- Job: the last sheet of each of four packs that form a servo motor's stator core. The plain sheets under it will copy its bore and slots.
- Datum: motor axis; angles from +X.
- Inside turns a rotor of 108.6 mm diameter with eight poles; least air gap 0.7 mm, flux density there about 0.45 T at its peak.
- 36 slots, centred at 5° and every 10°. Each holds 70 copper strands of 1 mm, plus insulation, fed in from the bore a few at a time.
- M6 tie bolts at radius 86.5 mm, 22.5° and every 90°.
- 4 mm locating pins at radius 88 mm, 67.5° and 247.5°; a pack should fit in any quarter turn.
- The sheet below has pegs of 3.02 mm diameter, 0.25 mm high, at radius 80 mm, 45° and every 90°. The next pack must not lock on.
- Envelope: octagon, 172 mm across flats, a flat at 0°.
- 133 Hz at full speed.
- 80,000 a year.

The sheet must carry flux at 133 Hz and end the pack cleanly. I take 0.5 mm M400-50A, stamped in the progressive die that makes the plain sheets.

The bore is 110 mm for the 0.7 mm gap. Teeth are parallel, 4.2 mm wide. One tooth gathers the flux of a 9.6 mm pitch, so it runs at 0.45 x 9.6 / 4.2 = 1.0 T, with room for the field of the current. The slots between are pear-shaped, from radius 56.2 to 74.5 mm, about 123 mm² each. The strands' 55 mm² of copper fill 45 % of that. A 2.5 mm mouth lets the 1 mm strands in.

Where plain sheets have pegs, this one has 3 mm through holes. They grip the pegs below by 0.02 mm, and as the pegs are only 0.25 mm high, nothing stands out to catch the next pack. Bolt holes are 6.6 mm. There are four pin holes of 4 mm for the two pins, so that any quarter turn fits. The outline stands 0.2 mm back on each flat, which leaves a fine seam between packs.

The part in build123d (millimetres):

```python
"""Stator end sheet."""

import math
from build123d import *

BODY = 172  # across the flats of the core
CORNER_R = 3
CORNER_CIRCLE = 86.5  # radius on which the tie bolts stand
TIE_ANGLES = [22.5 + 90 * k for k in range(4)]
CAP_ANGLES = [67.5 + 90 * k for k in range(4)]  # of the pin holes
DIAGONALS = [45 + 90 * k for k in range(4)]
DOWEL_D = 4
DOWEL_CIRCLE = 88
CLEARANCE = {3: 3.4, 4: 4.5, 5: 5.5, 6: 6.6}  # ISO 273 medium
SEAM = 0.2
SHEET_T = 0.5
LOCK_D = 3
LOCK_CIRCLE = 80
BORE_D, SLOTS, TOOTH_W = 110, 36, 4.2
SLOT_MOUTH, SLOT_TOP, SLOT_FLOOR = 2.5, 56.2, 74.5
COIL_SPAN = 4
FIRST_NOSE = 95  # angle of the first coil's nose
SLOT_PITCH = 360 / SLOTS
FIRST_SLOT = FIRST_NOSE - COIL_SPAN * SLOT_PITCH / 2
SLOT_CENTRE = (SLOT_FLOOR + TOOTH_W / 2) / (1 + math.sin(math.radians(SLOT_PITCH / 2)))  # of the round floor


def polar(radius, angle):
    return radius * math.cos(math.radians(angle)), radius * math.sin(math.radians(angle))


def ring_of(radius, angles, z=0):
    return [(*polar(radius, a), z) for a in angles]


def lean(length, angle):
    return length * math.tan(math.radians(angle))


def octagon(flats, corner=CORNER_R):
    with BuildSketch() as outline:
        RegularPolygon(flats / 2, 8, major_radius=False, rotation=22.5)
        fillet(outline.vertices(), corner)
    return outline.sketch


def slot_half(radius, inset=0):
    """Half the width of a slot between its parallel-sided teeth."""
    return lean(radius, SLOT_PITCH / 2) - (TOOTH_W / 2 + inset) / math.cos(math.radians(SLOT_PITCH / 2))


def slot_shape(top, inset=0):
    """A pear-shaped slot from this radius outward, less a lining of this thickness."""
    x, y = polar(SLOT_FLOOR - SLOT_CENTRE - inset, 90 + SLOT_PITCH / 2)
    left, right, half = (SLOT_CENTRE + x, y), (SLOT_CENTRE + x, -y), slot_half(top, inset)
    with BuildSketch() as shape:
        with BuildLine():
            Polyline(left, (top, half), (top, -half), right)
            ThreePointArc(right, (SLOT_FLOOR - inset, 0), left)
        make_face()
    return shape.sketch


def stator_slot():
    with BuildSketch() as slot:
        add(slot_shape(SLOT_TOP))
        with Locations((SLOT_TOP, 0)):
            Rectangle(SLOT_TOP - BORE_D / 2 + 1.5, SLOT_MOUTH, align=(Align.MAX, Align.CENTER))
    return slot.sketch


def stator_outline(flats):
    with BuildSketch() as outline:
        add(octagon(flats))
        Circle(BORE_D / 2, mode=Mode.SUBTRACT)
        with PolarLocations(0, SLOTS, FIRST_SLOT):
            add(stator_slot(), mode=Mode.SUBTRACT)
        with Locations(*ring_of(CORNER_CIRCLE, TIE_ANGLES)):
            Circle(CLEARANCE[6] / 2, mode=Mode.SUBTRACT)
        with Locations(*ring_of(DOWEL_CIRCLE, CAP_ANGLES)):
            Circle(DOWEL_D / 2, mode=Mode.SUBTRACT)
    return outline.sketch


outline = stator_outline(BODY - 2 * SEAM)
d = LOCK_D
places = ring_of(LOCK_CIRCLE, DIAGONALS)

with BuildPart() as sheet:
    extrude(outline, SHEET_T, dir=(0, 0, 1))
    with Locations(*places):
        Hole(d / 2)

result = sheet.part
```
